This rib, 2,000 a year, stiffens a snow plow's blade and carries a height-adjusting shoe, which can push up with 10 kN. Measured from the shoe's upright axis at road level, two sleeves 48.3 mm across lie against the rib's flat side at heights of 90 to 190 and 553 to 653 mm; the blade's 3 mm skin has its mid-line through points 85 mm ahead at 59 high, 52 at 246, 97 at 424 and 191 at 549, then leans 53 degrees forward to a 60 mm square box stiffener 115 mm farther up. An 80 x 40 x 6 mm angle backs the skin's lowest 80 mm with its short leg on top, pointing back, a spring tab pulls with 3 kN at 98 ahead and 607 high, and a reflector's bracket needs a level seat at 660, around 50 ahead. The shoe can be set 36 mm higher or 12 mm lower: the rim of its 130 mm foot then comes up to 69 mm, and an 80 mm washer on its stem comes down to the upper sleeve's top.

The rib is 8 mm S355 plate, laser-cut and welded into the blade. Its front edge follows the skin up to the stiffener, with a 6.6 mm slot for the angle's short leg.

The back edge runs upright, 15 mm behind the shoe's axis. Each sleeve therefore touches the flat side with plate on both sides of the contact line, where its two long welds go. Along this edge the plate starts 20 mm above the lower sleeve's end and stops 5 mm below the upper sleeve's top.

The shoe's axis lies 28 mm from the plate's middle, so 10 kN tries to twist the rib. The stem runs in both sleeves, whose middles are 463 mm apart, and turns that twist into a couple of 10 x 28 / 463 = 0.6 kN. An 8 mm plate backed by the skin can take that.

A short post at the top gives the bracket its seat at 660 mm. There is also a 70 mm round window in the wide upper part.

The model, in CadQuery:

```python
"""Shoe rib.

x = 0 is the plate's middle, y points back and z up. The solid's origin is the blade's trip hinge, 18 mm ahead of
the shoe's axis and 240 mm above the road. The side-view points below have the shoe's axis at y = -90 and the road at z = 0.
"""

from math import cos, radians, sin
import cadquery as cq


def step(point, length, lean):
    """The side-view point (y, z) so far from another, along a line that leans back from upright."""
    return point[0] + length * sin(radians(lean)), point[1] + length * cos(radians(lean))


FIT = 0.6  # play of the angle's short leg in its slot, where it lies against one side
TOE, LEAN = (-187, 0), 10
BOARD_T = 3
BOARD_R = 6
BOARD_FOOT = 60
FACETS = [(190, LEAN), (184, -14), (156, -37), (213, -53), (30, 0), (50, 80)]
CREASES = [step(step(TOE, BOARD_FOOT, LEAN), BOARD_T / 2, LEAN + 90)]
for facet in FACETS:
    CREASES.append(step(CREASES[-1], *facet))
ANGLE_H, ANGLE_W, ANGLE_T = 80, 40, 6
STIFFENER = 60
STIFFENER_AT = 115
RIB_T = 8
RIB_WINDOW = 70
RIB_WINDOW_AT = (-165, 560)
RIB_PEAK = (-245, 675)
RIB_FOOT = 20
HINGE = (-108, 240)
SHOE_Y = -90
FOOT_H = 54
SHOE_RISE, SHOE_DROP, STEM_WASHER_Z = 36, 12, 665
SLEEVE_Z = FOOT_H + SHOE_RISE
SLEEVE_TOP = STEM_WASHER_Z - SHOE_DROP
REFLECTOR = (-140, 664)
BRACKET_T = 4
BRACKET_FRONT = 22
BRACKET_BACK = 14
BRACKET_DROP = 32


def on_facet(index, along, behind):
    """A side-view point so far up a facet, and so far behind the moldboard's back."""
    lean = FACETS[index][1]
    return step(step(CREASES[index], along, lean), BOARD_T / 2 + behind, lean + 90)


def back_crease(index):
    """The side-view point where the backs of two facets would meet in a sharp corner."""
    below, above = FACETS[index - 1][1], FACETS[index][1]
    reach = BOARD_T / 2 / cos(radians((below - above) / 2))
    return step(CREASES[index], reach, (below + above) / 2 + 90)


def rib(back, thickness, holes=()):
    """A rib on the moldboard, from the edge angle to the top stiffener; back is its free edge, from the top down."""
    under, over = ANGLE_H - ANGLE_T - FIT, ANGLE_H
    notch = [(RIB_FOOT, ANGLE_W), (RIB_FOOT, ANGLE_T), (under - 6, ANGLE_T), (under, ANGLE_T + 6), (under, ANGLE_W + 1),
             (over, ANGLE_W + 1), (over, 0)]
    corners = [back_crease(index) for index in (1, 2, 3)]
    front = [*[on_facet(0, *point) for point in notch], *corners,
             on_facet(3, STIFFENER_AT, 0), on_facet(3, STIFFENER_AT, STIFFENER)]
    profile = cq.Workplane("YZ", origin=(0, -HINGE[0], -HINGE[1])).polyline([*front, *back]).close()
    for centre, diameter in holes:
        profile = profile.moveTo(*centre).circle(diameter / 2)
    piece = profile.extrude(thickness / 2, both=True)

    # the rib follows the outside of the moldboard's bends
    for y, z in corners:
        corner = cq.selectors.NearestToPointSelector((0, y - HINGE[0], z - HINGE[1]))
        piece = piece.edges(corner).fillet(BOARD_R + BOARD_T)
    return piece


front, top, back = REFLECTOR[0] - BRACKET_FRONT + BRACKET_T, REFLECTOR[1] - BRACKET_T, SHOE_Y + 15
post = [(front - 12, top - BRACKET_DROP), (front, top - BRACKET_DROP), (front, top - 4), (front + 4, top),
        (REFLECTOR[0] + BRACKET_BACK, top), (REFLECTOR[0] + BRACKET_BACK, SLEEVE_TOP - 5)]

result = rib([RIB_PEAK, *post, (back, SLEEVE_TOP - 5), (back, SLEEVE_Z + 20)], RIB_T, [(RIB_WINDOW_AT, RIB_WINDOW)])
```
